Please design the pin that locks a valve's drive shaft into its disc. The shaft is 35 mm and sits in a bore in the disc's hub. The hub has two parallel flats, 58 mm apart and centred on the shaft, and the pin passes through both flats and the shaft's axis at a right angle. We cut the hole through hub and shaft together, to suit your pin.

It transmits up to 500 Nm in both directions, and any play would grow with use. It is also the only thing that keeps the shaft from being pushed out, with 1.5 kN if water gets behind it. A workshop must be able to remove it with a hammer and punch. It stands in flowing water up to 100 °C, next to 17-4PH stainless steel. One per valve makes 1,500 a year.

Play is the main risk, so the pin is a wedge: 12 mm at one end, 13.2 mm at the other, a taper of 1:50. It is made 0.03 mm larger than its seat, which is taken up over the last 1.5 mm of driving.

At 500 Nm each shear plane carries 500 / 0.035 = 14.3 kN. On the thinner side, where the pin is 12.25 mm, that is 121 MPa. The push on the shaft adds little.

I use the same 17-4PH as its neighbours, so no dissimilar metals meet in the water. The pin is turned from bar and ground to the taper, because the fit depends on contact along its whole length. At 60 mm it stands 1 mm out of each flat, so a punch can reach the small end to drive it back. Both ends have 0.5 mm chamfers.

CAD program (build123d, mm):

```python
"""Taper pin."""

from build123d import *

CHAMFER = 0.5
PIN_D = 12
PIN_L = 60
PIN_TAPER = 1 / 50
PIN_TIGHT = 0.03


def pin_radius(along):
    """Radius of the pin's seat at a distance from the shaft's axis."""
    return (PIN_D + PIN_TAPER * (along + PIN_L / 2)) / 2


with BuildPart() as pin:
    Cone(pin_radius(-PIN_L / 2) + PIN_TIGHT / 2, pin_radius(PIN_L / 2) + PIN_TIGHT / 2, PIN_L)
    chamfer(pin.edges().filter_by(GeomType.CIRCLE), CHAMFER)

result = pin.part
```
